A battery lead runs from the nose of a tracked mower to its rear box, along the inside of each side plate. It needs holding at three places a side, so 2,400 supports a year.

The plate is 4 mm thick and has a slot 15.4 mm long and 3.4 mm high at each place. The lead is 9 mm thick and runs parallel to the plate, with its axis 18.5 mm from the plate's inner face and its underside 1.5 mm above the slot's middle. A nylon tie, 4.8 mm wide and 1.3 mm thick, holds it down. The tie breaks at 220 N, and the support must outlast it. Expect engine vibration and splashed mud.

A flat tab standing out from the plate is enough, with the lead lying on top. I laser-cut it from 3 mm S235, 22 mm wide and 23 mm long, so it ends level with the lead's far side.

The tie goes down through a 10 × 4 mm slot beside the lead and back round the tab's free end. The slot's outer edge is 14 mm from the plate, exactly where the lead begins, so the tie pulls the lead down and not sideways.

A tenon 15 mm long enters the plate by 3.5 mm. It places the tab without a jig and leaves a recess for the weld. That weld holds the tab by its tenon alone, 15 × 3 mm. If the tie is pulled to its 220 N, the root sees 220 × 18.5 / 22.5 = 181 MPa, about three quarters of yield. The free corners have a 4 mm radius, because hands and other leads pass here.

The model, in build123d:

```python
"""Lead tab. Its top lies on z = 0 and the side plate on y = 0; a tie passes through its slot."""

import math
from build123d import *

PLATE = 4
WALL = 3
TENON_L = 15
TENON_SHORT = 0.5
LEAD_TAB_W = 22
LEAD_TAB_L = 23
LEAD_D = 9


def outline(*points):
    """A face from corners (x, y) or (x, y, radius)."""
    corners = []
    for k, point in enumerate(points):
        here = Vector(*point[:2])
        back, on = ((Vector(*points[i % len(points)][:2]) - here).normalized() for i in (k - 1, k + 1))
        radius = point[2] if len(point) > 2 else 0
        half = math.radians(back.get_angle(on)) / 2
        cut = radius / math.tan(half)
        crown = here + (back + on).normalized() * (radius / math.sin(half) - radius) if radius else None
        corners.append((here + back * cut, crown, here + on * cut))
    edges = []
    for (start, crown, end), after in zip(corners, corners[1:] + corners[:1]):
        if crown:
            edges.append(Edge.make_three_point_arc(start, crown, end))
        if (after[0] - end).length > 1e-6:
            edges.append(Edge.make_line(end, after[0]))
    face = Face(Wire(edges))
    return face if face.normal_at().Z > 0 else -face


def tenon(start, way, deep):
    """The corners of a tenon for a slot so deep, which it fills but for TENON_SHORT, in the middle of an edge that runs this way with the tab on its left."""
    half, out = Vector(*way) * TENON_L / 2, Vector(way[1], -way[0]) * (deep - TENON_SHORT)
    return [tuple(Vector(*start) + step)[:2] for step in (-half, out - half, out + half, half)]


half = LEAD_TAB_W / 2
with BuildPart() as tab:
    with BuildSketch():
        add(outline((-half, 0), *tenon((0, 0), (1, 0), PLATE), (half, 0), (half, LEAD_TAB_L, 4), (-half, LEAD_TAB_L, 4)))
        with Locations((0, LEAD_TAB_L - LEAD_D - 2)):
            SlotOverall(10, 4, mode=Mode.SUBTRACT)
    extrude(amount=-WALL)

result = tab.part
```
